The left upright of a toy car holds the motor, and also one half of a wing, a solar panel and a nose plate. From the lower edge above the rear axle, x forward and y up, the motor's axis is at (9, 13.5); it is a round steel can, 24.4 mm across, 12.3 mm long and 22 g, and a drive band pulls on its shaft with 0.3 N about 15 mm inboard. The 3 mm deck below has mortises 32 x 3 mm at x = 15.5 and 12 x 3 mm at x = 78. The wing's underside passes through (8.7, 33.1), rising 3 degrees forward, with a 6 x 3 mm mortise. The panel's line falls 17 degrees forward from (22, 27.9), with the nose plate's 10 x 3 mm mortise 82.8 mm along it. Hands lean on the slope with 50 N. A child fits the motor without tools or glue; 30,000 are made yearly.

Holding a smooth steel can by thumb pressure alone is the hard part here. The plate is 3 mm plywood, to suit the mortises, and is laser-cut.

The seat is a 24.6 mm hole, which clears the can by 0.1 mm all round. Five rounded nodes stand inward to 24.1 mm and bite 0.15 mm each. I estimate a grip of 45 to 85 N, far above the band's pull.

Such a grip needs a closed ring of wood. The hole's lowest point is only 1.2 mm above the lower edge, so the rear tenon runs on beneath it into the long mortise, and makes that 4.2 mm. Behind the hole, the rear edge at x = -8.5 leaves 5.2 mm.

All four tenons are 0.1 mm short at each end, with nodes that crush 0.1 mm into their mortises, and 0.5 mm chamfers to start them.

The part in CadQuery (millimetres):

```python
"""Motor side."""

import math
import cadquery as cq

PLY = 3
TENON_PLAY = 0.1  # at each end of a tenon; a mortise is as wide as the sheet is thick
NODE_R, NODE_BITE = 0.5, 0.1  # a crush node on each end holds a tenon, and a thumb presses it home with 20 to 45 N
LEAD_IN = 0.5  # chamfer on a tenon's end
TENON_H = 2.6  # just short of the upper face of wing and nose plate
NIB_W, NIB_H = 0.5, 0.15  # what is left of a bridge that held a plate in the kit's sheet
DECK_TOP = 29
SIDE_FRONT = 108
SIDE_BACK_H = 24  # the back leans forward above this
FOOT_X, FOOT_L = (25.5, 78), 12
SLOPE, SLOPE_TOP = 17, (22, 27.9)
FEET = [(x, FOOT_L) for x in FOOT_X]  # middle and length of the right upright's tenons in the deck; this plate shares only the second
MOTOR_FEET = [(15.5, 32), FEET[1]]  # the long one runs on under the motor, and closes the ring round its seat
MOTOR_SIDE_REAR = -8.5  # leaves 5 mm of wood behind the seat
WING_AT, WING_TILT = (8.7, 33.1), 3
WING_SEAT = 8
WING_TENON = 6
NOSE_AT = 82.8  # down the slope
NOSE_TENON = 10
MOTOR_X = 9
MOTOR_Z = 42.5
MOTOR_D = 24.4
SEAT_PLAY, SEAT_NODES, SEAT_BITE = 0.1, 5, 0.15  # crush nodes in the seat hold the can with 45 to 85 N
WING_PLACE = cq.Location((*WING_AT, 0), (0, 0, WING_TILT))
SLOPE_PLACE = cq.Location((*SLOPE_TOP, 0), (0, 0, -SLOPE))


def nib():
    """Stands across an edge that runs along x."""
    return cq.Workplane().rect(NIB_W, 2 * NIB_H).extrude(PLY)


def tenon(length, height):
    """Stands on y = 0, for a mortise of that length."""
    half = length / 2 - TENON_PLAY
    edge = [(half, 0), (half, height - LEAD_IN), (half - LEAD_IN, height)]
    node_x = length / 2 + NODE_BITE - NODE_R
    nodes = (
        cq.Workplane()
        .pushPoints([(-node_x, PLY / 2), (node_x, PLY / 2)])
        .circle(NODE_R)
        .extrude(PLY)
    )
    return (
        cq.Workplane()
        .polyline(edge + [(-x, y) for x, y in reversed(edge)])
        .close()
        .extrude(PLY)
        .union(nodes)
    )


def side_plate(rear, feet):
    """The wedge that both sides share, with its four tenons."""
    tip_height = SLOPE_TOP[1] - (SIDE_FRONT - SLOPE_TOP[0]) * math.tan(math.radians(SLOPE))
    seat_front, seat_back = [
        (WING_PLACE * cq.Location((way * WING_SEAT, 0, 0))).toTuple()[0][:2] for way in (1, -1)
    ]
    plate = (
        cq.Workplane()
        .polyline([(rear, 0), (SIDE_FRONT, 0), (SIDE_FRONT, tip_height), SLOPE_TOP, seat_front, seat_back,
                   (rear, SIDE_BACK_H)])
        .close()
        .extrude(PLY)
    )
    for x, length in feet:
        foot = tenon(length, PLY).rotate((0, 0, 0), (0, 0, 1), 180).translate((x, 0, 0))
        plate = plate.union(foot).union(nib().translate((x, -PLY, 0)))
    return (
        plate
        .union(tenon(WING_TENON, TENON_H).val().moved(WING_PLACE))
        .union(tenon(NOSE_TENON, TENON_H).val().moved(SLOPE_PLACE * cq.Location((NOSE_AT, 0, 0))))
        .union(nib().val().moved(WING_PLACE * cq.Location((0, TENON_H, 0))))
    )


# seat of the type 300 can, 24.4 mm
seat_at = (MOTOR_X, MOTOR_Z - DECK_TOP, 0)
seat = cq.Workplane(origin=seat_at).circle(MOTOR_D / 2 + SEAT_PLAY).extrude(PLY)
seat_nodes = (
    cq.Workplane(origin=seat_at)
    .polarArray(MOTOR_D / 2 - SEAT_BITE + NODE_R, 90, 360, SEAT_NODES)
    .circle(NODE_R)
    .extrude(PLY)
)

result = side_plate(MOTOR_SIDE_REAR, MOTOR_FEET).cut(seat).union(seat_nodes)
```
